Bracket that holds the steering servo of a small amphibious vehicle on its front axle case. Datum: x from the centreline, y aft from the axle, z from the ground.

- Axle case: flat top at z 70, 26 mm wide, reaching back to y 27, with M3 threads at (0, 15.5) and (0, 23).
- Servo: output axis along y at x 0, z 93. Its body spans x -10 to 30 and z 83 to 103 and passes through the bracket's plane. Its mounting tabs bear at y 1.5, from the front, with M3 screws at x -14 and 34, z 88 and 98.
- Steering knocks put up to 1.6 N m about the servo's axis.
- Little height is free above the servo.
- Splash and immersion.
- 150 a year.

Two faces at right angles suggest one bent plate: 3.04 mm 5052, laser-cut, tapped and anodised against the wet. That gauge takes M3 threads directly, so the servo needs no nuts behind its tabs.

The upright wall is a fork. Its window is 40.6 mm wide, 0.3 mm clear of the body on each side, and open at the top. The wall therefore ends level with the servo at z 103 instead of adding a bar above it.

The foot turns back over the axle case and tapers to 20 mm at its end, at y 28. Both its screws lie on the centreline, so the torque is held by the foot bearing on the case's edge: 1.6 N m over 13 mm pulls the two M3 screws with 123 N together, which is little for them.

The model, in CadQuery:

```python
"""Steering plate. A fork for the servo's tabs, on the front axle case."""

import cadquery as cq

CLEAR = {2: 2.4, 2.5: 2.9, 3: 3.4, 4: 4.5, 5: 5.5}
PLATE = 3.04
TYRE_D = 105
AXLE_Z = TYRE_D / 2
CASE_R = 17.5
CASE_NOSE = 27
SERVO_X = (-10, 30)
SERVO_W = 20
SERVO_TAB = (-10, -7.5)
SERVO_HOLES = [(x, y) for x in (-14, 34) for y in (-5, 5)]
STEER_Y, STEER_Z, STEER_MOUNT_Y = -8.5, 93, (15.5, 23)
STEER_PLATE_Y = STEER_Y - SERVO_TAB[0]
STEER_PLATE_HOLES = [(x, STEER_Z + z) for x, z in SERVO_HOLES]

start, top = AXLE_Z + CASE_R + 2 * PLATE, STEER_Z + SERVO_W / 2
xs, window = (SERVO_X[0] - 9, SERVO_X[1] + 9), (SERVO_X[0] - 0.3, SERVO_X[1] + 0.3)

shape = [
    (xs[0], start),
    (xs[1], start),
    (xs[1], top),
    (window[1], top),
    (window[1], top - SERVO_W - 0.3),
    (window[0], top - SERVO_W - 0.3),
    (window[0], top),
    (xs[0], top),
]
wall = (
    cq.Workplane("XZ", origin=(0, STEER_PLATE_Y, 0))
    .polyline(shape)
    .close()
    .extrude(-PLATE)
    .edges("|Y")
    .edges(">Z")
    .edges("<X or >X")
    .fillet(2)
)

bend = (
    cq.Workplane("XY", origin=(xs[0], STEER_PLATE_Y, start))
    .rect(xs[1] - xs[0], PLATE, centered=False)
    .revolve(90, (0, 2 * PLATE, 0), (1, 2 * PLATE, 0))
)

long = CASE_NOSE + 1 - STEER_PLATE_Y - 2 * PLATE
foot = (
    cq.Workplane("XY", origin=(0, STEER_PLATE_Y + 2 * PLATE, AXLE_Z + CASE_R))
    .polyline([(xs[0], 0), (xs[1], 0), (xs[1], 8), (10, long), (-10, long), (xs[0], 8)])
    .close()
    .extrude(PLATE)
    .edges("|Z")
    .edges(">>Y[1]")
    .fillet(2)
    .edges("|Z")
    .edges(">Y")
    .fillet(4)
)

mount_holes = (
    cq.Workplane("XY", origin=(0, 0, AXLE_Z + CASE_R))
    .pushPoints([(0, y) for y in STEER_MOUNT_Y])
    .circle(CLEAR[3] / 2)
    .extrude(PLATE)
)

# Threads stand at their major diameter
servo_holes = (
    cq.Workplane("XZ", origin=(0, STEER_PLATE_Y, 0))
    .pushPoints(STEER_PLATE_HOLES)
    .circle(3 / 2)
    .extrude(-PLATE)
)

plate = wall.union(bend).union(foot).cut(mount_holes).cut(servo_holes)

result = plate
```
